- Carries one motor at the end of a drone's arm. Two of these face each other, 25 mm apart, with the arm tube between them. Datum: rotor axis, x outward along the arm.
- Motor: four M3 on a 25 mm circle, at 45 degrees to x. Up to about 30 N of thrust and 0.7 N m. Its shaft end turns 1 mm off the plate.
- Tube clamps: M3 bolts at (±30, ±11.5). Spacer post: M3 at (46, 0).
- A 0.8 mm sheet band stands on edge between the plates: back at x = -40, widest at y = ±27.3, point at x = 56. It has 4 mm tabs at (-39.6, 0) and (53.2, ±3), which should locate it.
- The motor's plug, 12.4 x 5.2, passes at (18.5, 16).
- Two speed controllers lie against the inner face and need cooling.
- 800 a year, for outdoor use.

Thrust crosses only from the motor's screws to the clamps. Half of 30 N over 21 mm is 0.32 N m, and even beside the centre hole 1.5 mm sheet sees less than 20 MPa. Thickness is therefore no problem, and 6061-T6 also spreads the controllers' heat into the rotor's wash. The part is flat and is cut by laser.

Its boat shape follows the band with a rim of 0.7 mm, 97.6 x 55.9 mm in all, so the band's edge is covered. Three notches, 4.5 mm wide and open to the edge, take the tabs: the band is located on assembly without screws.

The centre hole is 10 mm, well clear of the turning shaft end, and two more of that size on the x axis let cooling air through. The lead slot is 13.4 x 6.4, large enough for the finished plug, so a motor can be changed without unsoldering it.

The model, in CadQuery:

```python
"""Pod plate."""

from math import cos, radians, sin
import cadquery as cq

PLATE = 1.5
M3_CLEAR = 3.4
POD_BACK, POD_BACK_FLAT = -40, 21
FAIRING_T = 0.8
FAIRING_CORNER, FAIRING_FLAT, FAIRING_SIDE = (10, 67), 2, (75, 67.5)  # inside radius and angle of each roll
FAIRING_TAB = 4
FAIRING_TAB_FROM = 1.2
POD_RIM = 0.7
POD_TIP_POST = 46
CLAMP_X = 30
CLAMP_BOLT_Y = 11.5
LEAD_AT, LEAD_HOLE = (18.5, 16), (13.4, 6.4)  # the motor's plug passes through it
MOTOR_CIRCLE = 25


def four(point):
    return [(sx * point[0], sy * point[1]) for sx, sy in ((1, -1), (1, 1), (-1, 1), (-1, -1))]


def turned(point, angle):
    a = radians(angle)
    return (point[0] * cos(a) - point[1] * sin(a), point[0] * sin(a) + point[1] * cos(a))


def fairing_path(out=0):
    """The left half of the fairing's outer face, or of a line so far outside it: the ends of its straights and arcs, and the last heading."""
    points, heading = [cq.Vector(POD_BACK - out, 0), cq.Vector(POD_BACK - out, POD_BACK_FLAT / 2)], 90
    for (radius, angle), flat in ((FAIRING_CORNER, FAIRING_FLAT), (FAIRING_SIDE, 0)):
        r = radius + FAIRING_T + out
        centre = points[-1] + cq.Vector(*turned((r, 0), heading - 90))
        heading -= angle
        points.append(centre + cq.Vector(*turned((r, 0), heading + 90)))
        points.append(points[-1] + cq.Vector(*turned((flat, 0), heading)))
    return [(p.x, p.y) for p in points[:-1]], heading


TIP_HEADING = fairing_path()[1]
FAIRING_END = (fairing_path(-FAIRING_T)[0][-1][1] - 0.05) / sin(radians(-TIP_HEADING))  # the last straight, up to the seam


def pod_plan(out, end):
    """The boat shape so far outside the fairing; end: the length of its last straights."""
    p, heading = fairing_path(out)
    last = tuple(a + b for a, b in zip(p[4], turned((end, 0), heading)))
    right = [(x, -y) for x, y in p]
    corner = FAIRING_CORNER[0] + FAIRING_T + out
    side = FAIRING_SIDE[0] + FAIRING_T + out
    return (
        cq.Workplane("XY")
        .moveTo(*p[1])
        .radiusArc(p[2], corner)
        .lineTo(*p[3])
        .radiusArc(p[4], side)
        .lineTo(*last)
        .lineTo(last[0], -last[1])
        .lineTo(*right[4])
        .radiusArc(right[3], side)
        .lineTo(*right[2])
        .radiusArc(right[1], corner)
        .close()
    )


def tab_places():
    """The fairing's three tabs, on the middle of its thickness: at the back, and each side of the tip."""
    p, heading = fairing_path(-FAIRING_T / 2)
    x, y = (a + b for a, b in zip(p[4], turned((FAIRING_TAB / 2 + FAIRING_TAB_FROM, 0), heading)))
    return [
        cq.Location((px, py, 0), (0, 0, 1), angle)
        for px, py, angle in ((*p[0], 90), (x, y, heading), (x, -y, 180 - heading))
    ]


MOTOR_SCREWS = [turned((MOTOR_CIRCLE / 2, 0), a) for a in (45, 135, 225, 315)]
CLAMP_BOLTS = four((CLAMP_X, CLAMP_BOLT_Y))

result = (
    pod_plan(POD_RIM, FAIRING_END + 0.4)
    .extrude(PLATE)
    .pushPoints([place * cq.Location((0, 1 - FAIRING_T / 2 - 0.1, 0)) for place in tab_places()])
    .rect(FAIRING_TAB + 0.5, 2)
    .cutThruAll()
    .pushPoints([*MOTOR_SCREWS, *CLAMP_BOLTS, (POD_TIP_POST, 0)])
    .circle(M3_CLEAR / 2)
    .cutThruAll()
    .pushPoints([(0, 0), (-19, 0), (19, 0)])  # shaft collar and cooling air
    .circle(5)
    .cutThruAll()
    .pushPoints([LEAD_AT])  # phase leads
    .slot2D(*LEAD_HOLE, 90)
    .cutThruAll()
)
```
